- The glazed front of a wall lantern, lifted off by hand to change the lamp; 600 a year.
- Datum: its back plane, 8 mm from the wall, at its bottom edge.
- It goes over a steel back 148 mm wide. From each side of that back stand two screw heads, 7 mm across and 4 mm long, 13 mm forward of the datum and 144.5 and 314.5 mm up. They carry it. An M4 nut on each side, also 13 mm forward and 342 mm up, is for locking.
- Panes: front 142 x 444.5 mm, sides 80 x 444.5 with their middles 67 mm forward of the datum, each 6 mm thick with its rubber and standing on a 3 mm floor. Light must pass all three.
- A ceiling plate, 3 mm, with a tab 49.8 mm long at the middle of each pane, lies 2.5 mm below the roof, which rests on the top rim, 458.5 mm up. Air must escape between them.
- A bar on the roof, 4.8 mm thick and 152 mm wide, reaches 5.5 mm below the rim at the back plane.
- Load: 210 N in all; rain.

Front and sides are one blank of 1.52 mm mild steel, laser cut and folded twice, so there are no front corner joints to weld or leak. At 152 mm wide it has 0.5 mm a side over the back.

The front window is 120 x 430 mm and the side ones 66 x 430, so each pane laps its window by 5 mm or more. The rear stiles are 34 mm wide, which leaves room for the hangers.

Each hanger is a notch in the rear edge. Its top rests on the screw head and its lip drops about 2.4 mm behind it, so the cage stays on before it is locked. A 3 mm lift frees it. A 25 degree ramp guides it back on. At 210 N each head carries 53 N, little for this edge. A 5.5 mm hole a side takes a thumb screw. Bare mild steel would rust in the rain, so the cage is zinc plated and powder coated after welding. The zinc under each thumb screw's head must stay free of powder, since the cage is earthed there.

In the top edge, three notches 50 mm long hold tabs of the ceiling and leave 2.5 mm above them for air. Two rear notches clear the roof's bar.

The model, in CadQuery:

```python
"""Cage. Front on z = 0, height along y, sides rising toward the wall."""

import math
import cadquery as cq

SHEET = 1.52
PLATE = 3.04
SCROLL_T = 4.76
CAGE_W, CAGE_H = 152, 458.5
CAGE_D = 118
STILE, SILL, WINDOW_H, WINDOW_R = 16, 14, 430, 2
SIDE_WINDOW_W = 66
VENT_L, VENT_H = 50, 2.5  # notches in the top edge: the ceiling's tabs lie in them, and air leaves above these
INSIDE_D = CAGE_D - SHEET
SCROLL_H = 78
GLASS_T = 3
CHANNEL_WALL = 1.5
CHANNEL_W = GLASS_T + 2 * CHANNEL_WALL
SIDE_RETAINER_L = 87
PLAY = 0.5
LIFT = 3  # the cage goes on this much too high and drops into place
SCREW_OUT, PAN_SCREW_PITCH, CAGE_SCREW_UP = 13, 170, 112.5  # side screws, far enough from the wall for fingers and key
HEAD_D, CAGE_HOLE = 7, 5.5
HOOK_RAMP, HOOK_FLARE, HOOK_TIP_R = 25, 2, 0.5  # pushed on, the cage rides up these ramps and over the screw heads on the back
Z_CAGE = SCROLL_H
Z_FLOOR = Z_CAGE + PLATE
Z_ROOF = Z_CAGE + CAGE_H
Z_CEILING = Z_ROOF - VENT_H - PLATE
Z_MID = (Z_FLOOR + LIFT + Z_CEILING) / 2  # midway between the upper and lower screw heads
SIDE_PANE_Y = -INSIDE_D + CHANNEL_W + SIDE_RETAINER_L / 2  # middle of the side panes, from the back plane


def folded_u(width, depth, length, t):
    """Sheet on z = 0, centred in x, with both its x edges folded up."""
    on_x = (True, False, False)
    outside = cq.Workplane().box(width, length, depth, centered=on_x).edges("|Y and <Z").fillet(2 * t)
    inside = cq.Workplane().box(width - 2 * t, length, depth, centered=on_x).edges("|Y and <Z").fillet(t)
    return outside.cut(inside.translate((0, 0, t)))


def cage_front_cuts():
    window = (
        cq.Workplane(origin=(0, SILL + WINDOW_H / 2, 0))
        .box(CAGE_W - 2 * STILE, WINDOW_H, 2 * SHEET)
        .edges("|Z")
        .fillet(WINDOW_R)
    )
    vent = cq.Workplane(origin=(0, CAGE_H, 0)).box(VENT_L, 2 * (VENT_H + PLATE), 2 * SHEET)
    return window.union(vent)


def hook():
    """A notch in the cage's rear edge, about the screw head that it hangs on."""
    r, slope = HEAD_D / 2 + PLAY, math.tan(math.radians(HOOK_RAMP))
    lip, low = r - LIFT, -r - LIFT
    ramp = (
        cq.Workplane("ZY")
        .polyline([
            (0, low),
            (SCREW_OUT, low - HOOK_FLARE),
            (SCREW_OUT, lip + (SCREW_OUT - r) * slope),
            (0, lip - r * slope),
        ])
        .close()
        .extrude(CAGE_W, both=True)
    )
    return (
        cq.Workplane("ZY")
        .pushPoints([(0, -(PLAY + LIFT) / 2)])
        .slot2D(LIFT - PLAY + 2 * r, 2 * r, 90)
        .extrude(CAGE_W, both=True)
        .union(ramp)
        .edges("|X")
        .edges(cq.selectors.NearestToPointSelector((0, lip, r)))
        .fillet(HOOK_TIP_R)
    )


def cage_side_cuts():
    """What is cut from each side of the cage."""
    pane_z = CAGE_D + SIDE_PANE_Y
    screw_y, screw_z = Z_MID - Z_CAGE, CAGE_D - SCREW_OUT
    window = (
        cq.Workplane(origin=(0, SILL + WINDOW_H / 2, pane_z))
        .box(2 * CAGE_W, WINDOW_H, SIDE_WINDOW_W)
        .edges("|X")
        .fillet(WINDOW_R)
    )
    vent = cq.Workplane(origin=(0, CAGE_H, pane_z)).box(2 * CAGE_W, 2 * (VENT_H + PLATE), VENT_L)
    # room for the roof's bar
    foot = cq.Workplane(origin=(0, CAGE_H, CAGE_D)).box(
        2 * CAGE_W, 2 * (VENT_H + PLATE + PLAY), 2 * (SCROLL_T + PLAY)
    )
    screw = (
        cq.Workplane("ZY", origin=(0, screw_y + CAGE_SCREW_UP, screw_z))
        .circle(CAGE_HOLE / 2)
        .extrude(CAGE_W, both=True)
    )
    cuts = window.union(vent).union(foot).union(screw)
    for y in (-PAN_SCREW_PITCH / 2, PAN_SCREW_PITCH / 2):
        cuts = cuts.union(hook().translate((0, screw_y + y, screw_z)))
    return cuts


cage = folded_u(CAGE_W, CAGE_D, CAGE_H, SHEET).cut(cage_front_cuts()).cut(cage_side_cuts())

result = cage
```
